This is the lower half of a drone's motor pod, which clamps the end of a 50 mm carbon arm tube and carries the speed controller. Datum: motor axis and tube axis, x outward. The tube, ground to h8, ends at x = -70. An aluminium liner of 43 mm bore is bonded into that end, and both have a hole for a 4 x 12 mm dowel underneath at x = -103.5. The pod is rolled 4° about the tube, to one side or the other. The upper half meets it level with the tube's axis, with a 1 mm gasket between; its outline is a 66 mm radius, cut flat at x = 59, with a neck 92 mm wide, and six M5 screws stand at x = -124, -73 and 30, y = ±38. The controller, 86 by 58 by 24 mm, needs cooling and has M4 threads at x = ±38. Under the rear pods a spray head hangs on four M4 screws at x = -22 and 15, y = ±41, and its 12 mm hose leaves at x = -57. The rotor lifts 400 N and twists 25 N m; rain and wash water get in. 2,000 a year.

Clamp, heat sink and housing in one part, 2,000 times a year, is work for die-cast A380: 2.5 mm walls with 2° of draft, and fins 5 mm deep under the controller's floor.

Overtightened screws could crush a carbon tube. So each screw pulls a 10 mm land against the upper half, and the bored saddle alone sets the squeeze: it sits 0.04 mm high, and with the same in the other half the tube is pinched by 0.08, or by 0.04 at the small end of h8, however tight the screws are. That needs true lands: a die casting of this size is flat to some 0.1 to 0.2 mm, more than the whole pinch, so on lands left as cast the tube could sit loose. The six lands are therefore cast 0.4 mm too high, and milled down in the setup that bores the saddle, which holds one to the other within some 0.01 mm. The upper half's designer is asked for the same: 0.4 mm of stock on the face that meets the lands, milled off in the setup that bores its saddle. The lands also hold the joint 0.8 mm open, which squeezes the gasket by a fifth. The heads of the two screws at x = 30 reach 52.7 mm from the motor axis, and the floor is flat only to 50.7. So each has a seat 10 mm wide, cast 0.7 mm deep into the floor, where the rounded edge has risen by 0.6.

A reamed boss between the saddles takes the dowel, which fixes reach and roll. The spray head's threads are blind, in bosses that stand down to the fin tips. The hose has a 22 mm hole for a grommet. Four 4 mm weep holes, two on each side, drain the pod whichever way it leans.

The part in build123d (millimetres):

```python
"""Motor cover."""

import math
from collections import namedtuple
from build123d import *

SUB = Mode.SUBTRACT
X = Vector(1, 0, 0)
Z = Vector(0, 0, 1)
BOTH = RIDGES, HOLLOWS = (1, -1)
PITCH = {3: 0.5, 4: 0.7, 5: 0.8, 6: 1, 8: 1.25, 10: 1}  # M10 x 1 is for hose fittings
PRESS = 0.02
TUBE_D = 50
DRUM_R = 66
DRUM_FLAT = 58
NECK_END = -134
NECK_W = 46
TUBE_END = -70
SPLIT = 0.4
CAST = 2.5
DRAFT = 2
FLOOR = -30
FIN = 5
CLAMP_BOLTS = [(x, s * y) for x, y in ((-124, 38), (-73, 38), (30, 38)) for s in BOTH]
HEAD_BOLTS = [(x, s * 41) for x in (-22, 15) for s in BOTH]
ESC_BOLT = 38
DRAIN = (-57, 22)
SADDLES = ((NECK_END, -126), (-78, -71))
LINER_BORE = 43
COLLAR_R, COLLAR_END = 29, -139
CRUSH, SADDLE_STOCK, LAND_D = 0.04, 0.4, 10  # the screws draw the halves onto six lands; each bored saddle then pinches the tube by CRUSH
LAND_STOCK = 0.4  # milled off the lands in the setup that bores the saddle
SCREW_SEAT = (10, 0.7)  # width and depth, for the two screw heads that overhang the floor's rounded edge
WEEP_D = 4
WEEPS = [(x, s * y) for x, y in ((0, 47), (-103, 39)) for s in BOTH]
DOWEL_X = -103.5
DOWEL_D = 4
DOWEL_L = 12
FIN_TIP = FLOOR - FIN


def sin(a):
    return math.sin(math.radians(a))


def tan(a):
    return math.tan(math.radians(a))


def facing(at, z, x=None):
    return Location(Plane(Vector(at), x_dir=x, z_dir=Vector(z)))


def rounded_path(corners, radii, closed):
    """Lines and tangent arcs through the corners."""
    stops = []
    for i, (b, r) in enumerate(zip(corners, radii)):
        if not r:
            stops.append((b, None, b))
            continue
        u, v = (corners[i - 1] - b).normalized(), (corners[(i + 1) % len(corners)] - b).normalized()
        half = u.get_angle(v) / 2
        stops.append((b + u * (r / tan(half)), b + (u + v).normalized() * (r / sin(half) - r), b + v * (r / tan(half))))
    edges = []
    for i, (a, mid, b) in enumerate(stops):
        if mid is not None:
            edges.append(Edge.make_three_point_arc(a, mid, b))
        following = stops[(i + 1) % len(stops)][0]
        if (closed or i + 1 < len(stops)) and (following - b).length > 1e-5:
            edges.append(Edge.make_line(b, following))
    return Wire(edges)


def outline(points, plane=Plane.XY):
    """A face from corners (x, y) or (x, y, radius)."""
    if sum(a[0] * b[1] - b[0] * a[1] for a, b in zip(points, points[1:] + points[:1])) < 0:
        points = points[::-1]
    return Face(rounded_path([plane.from_local_coords(p[:2]) for p in points], [p[2] if len(p) > 2 else 0 for p in points], True))


def oblong(x0, x1, y0, y1, r=0):
    return [(x0, y0, r), (x1, y0, r), (x1, y1, r), (x0, y1, r)]


def block(x0, x1, y0, y1, z0, z1):
    return Solid.make_box(abs(x1 - x0), abs(y1 - y0), abs(z1 - z0), Plane((min(x0, x1), min(y0, y1), min(z0, z1))))


def prism(points, z0, z1, draft=0):
    """The outline at z0, carried to z1; with draft it narrows on the way."""
    if not draft:
        return Pos(0, 0, z0) * Solid.extrude(outline(points), Z * (z1 - z0))
    solid = Solid.extrude_taper(outline(points), Z * abs(z1 - z0), draft)
    return Pos(0, 0, z0) * (solid if z1 > z0 else solid.mirror(Plane.XY))


def rod(d, a, b, end=None):
    """A cylinder from a to b, or a cone that is "end" across at b."""
    a, b = Vector(a), Vector(b)
    plane = Plane(a, z_dir=b - a)
    return Solid.make_cylinder(d / 2, (b - a).length, plane) if end is None else Solid.make_cone(d / 2, end / 2, (b - a).length, plane)


def post(d, x, y, z0, z1, draft=0):
    return rod(d, (x, y, z0), (x, y, z1), d - 2 * abs(z1 - z0) * tan(draft) if draft else None)


def spun(profile, angle=360):
    """Corners (r, z) or (r, z, radius), turned about z."""
    return Solid.revolve(outline(profile, Plane.XZ), angle, Axis.Z)


Bore = namedtuple("Bore", "at along d depth kind", defaults=["through"])  # kind: through, drilled (blind), reamed, tapped (right through), blind (tapped)


def bored(holes):
    """What drills, reamers and taps take away."""
    out = []
    for at, along, d, depth, kind in holes:
        if kind == "blind":
            core, deep = (d - PITCH[d]) / 2, depth + 3 * PITCH[d]
            out.append(facing(at, along) * spun([(0, -0.5), (d / 2, -0.5), (d / 2, depth), (core, depth), (core, deep), (0, deep + 0.6 * core)]))
        elif kind == "drilled":
            out.append(facing(at, along) * spun([(0, -0.5), (d / 2, -0.5), (d / 2, depth), (0, depth + 0.3 * d)]))
        else:
            out.append(rod(d, Vector(at) - along * 0.5, Vector(at) + along * (depth + 0.5)))
    return out


def front_flat(up, inset=0):
    """What lies beyond the drum's flat front, which leans by the draft."""
    return Pos(DRUM_FLAT + 1 - inset, 0, 0) * Rot(0, -up * DRAFT, 0) * block(0, 40, -70, 70, -70, 70)


def neck_plan(x0, x1, inset):
    return oblong(x0, x1, inset - NECK_W, NECK_W - inset, 4 if inset else 10)


def clamp_bosses(floor, half):
    """Those of the neck: they stand from the floor to the split, and run into its walls."""
    neck = [[(a, math.copysign(b, y), r) for a, b, r in oblong(x - half - 12 * (x < -100), x + half, abs(y) - half, 60, half - 1)] for x, y in CLAMP_BOLTS[:4]]
    return [prism(plan, floor, -math.copysign(2, floor), 1) for plan in neck]


def clamp_bays(z0, z1):
    """The room between the saddles of the tube, and the one that opens into the drum."""
    spans = [(a[1], b[0]) for a, b in zip(SADDLES, SADDLES[1:])] + [(SADDLES[-1][1], -20)]
    return [prism(neck_plan(x0, x1, CAST), z0, z1, DRAFT) for x0, x1 in spans]


def collar(up):
    """Half a ring at the neck's end, which widens the main saddle."""
    half = Pos(COLLAR_END, 0, 0) * Rot(0, up * DRAFT, 0) * block(0, 20, -40, 40, -40, 40) & block(-150, -120, -40, 40, up * SPLIT, up * 40)
    return rod(2 * COLLAR_R, X * (COLLAR_END - 1), X * (NECK_END + 2)) & half


def saddle(up=0):
    """As bored in the upper or the lower half, or as cast."""
    return rod(TUBE_D - 2 * SADDLE_STOCK * (not up), (COLLAR_END - 1, 0, -up * CRUSH), (TUBE_END + 1, 0, -up * CRUSH))


def cover_room():
    r, low = DRUM_R - CAST, FLOOR + CAST
    with BuildPart() as part:
        add(spun([(0, 1), (r, 1), (r - 1, -12, 10), (r - 11, low, 4), (0, low)]))
        add(front_flat(-1, CAST), mode=SUB)
        add(clamp_bays(1, low))
        add(clamp_bosses(FLOOR + 1, 5.7), mode=SUB)
        add(saddle())
    return part.part


COVER_HOLES = [Bore(Vector(x, y, FIN_TIP), Z, 4, 9.5, "blind") for x, y in HEAD_BOLTS] + [Bore(Vector(DRAIN[0], 0, FLOOR), Z, DRAIN[1], CAST)]
DOWEL_BOSS = (-LINER_BORE / 2 - DOWEL_L, -TUBE_D / 2 - 1)
COVER_HOLES += [Bore(Vector(DOWEL_X, 0, DOWEL_BOSS[0]), Z, DOWEL_D - PRESS, DOWEL_BOSS[1] - DOWEL_BOSS[0], "reamed")]
ESC_BOLTS = [(s * ESC_BOLT, 0) for s in BOTH]


def cover_casting():
    """The lower half of the clamp: a land round each screw seats on the housing, so that the tube takes under 2 kN of a screw's pull (65 MPa in the crowns),
    and the gasket is squeezed by a fifth. Its fins cool the speed controller."""
    with BuildPart() as part:
        add(spun([(0, -SPLIT), (DRUM_R, -SPLIT), (DRUM_R - 1, -13, 12), (DRUM_R - 12, FLOOR, 6), (0, FLOOR)]))
        add(front_flat(-1), mode=SUB)
        add([prism(neck_plan(NECK_END, -20, 0), -SPLIT, FLOOR, DRAFT), collar(-1)])
        add([prism(oblong(x - 1.4, x + 1.4, -26, 26, 1), FLOOR + 1, FIN_TIP, 3) for x in [*range(-126, -70, 9), *range(-27, 28, 9)]])
        add([post(10, x, y, FLOOR + 1, FIN_TIP, 3) for x, y in HEAD_BOLTS])
        add(cover_room(), mode=SUB)
        add([post(LAND_D + 1.5, x, y, FLOOR + 1, SPLIT + LAND_STOCK, 1) for x, y in CLAMP_BOLTS[4:]] + [post(9, x, y, FLOOR + 1, FLOOR + 9, 3) for x, y in HEAD_BOLTS])
        add([post(LAND_D, x, y, -SPLIT, SPLIT + LAND_STOCK, 5) for x, y in CLAMP_BOLTS[:4]] + [post(9, DOWEL_X, 0, FLOOR + 1, z, 3) for z in DOWEL_BOSS])
        add([post(6.2, x, y, SPLIT + LAND_STOCK, FLOOR, 0.6) for x, y in CLAMP_BOLTS] + [post(4.8, x, y, FLOOR + CAST + 1, FLOOR, 2) for x, y in ESC_BOLTS], mode=SUB)
        add([post(WEEP_D + 0.3, x, y, FLOOR + CAST + 1, FLOOR, 3) for x, y in WEEPS], mode=SUB)
        add([post(SCREW_SEAT[0], x, y, FLOOR + SCREW_SEAT[1], FLOOR - 1, -DRAFT) for x, y in CLAMP_BOLTS[4:]], mode=SUB)
    return part.part


with BuildPart() as part:
    add(cover_casting())
    add(bored(COVER_HOLES) + [saddle(-1)], mode=SUB)
    add(block(NECK_END, DRUM_R, -NECK_W, NECK_W, SPLIT, SPLIT + 1), mode=SUB)  # mills the lands

result = part.part
```
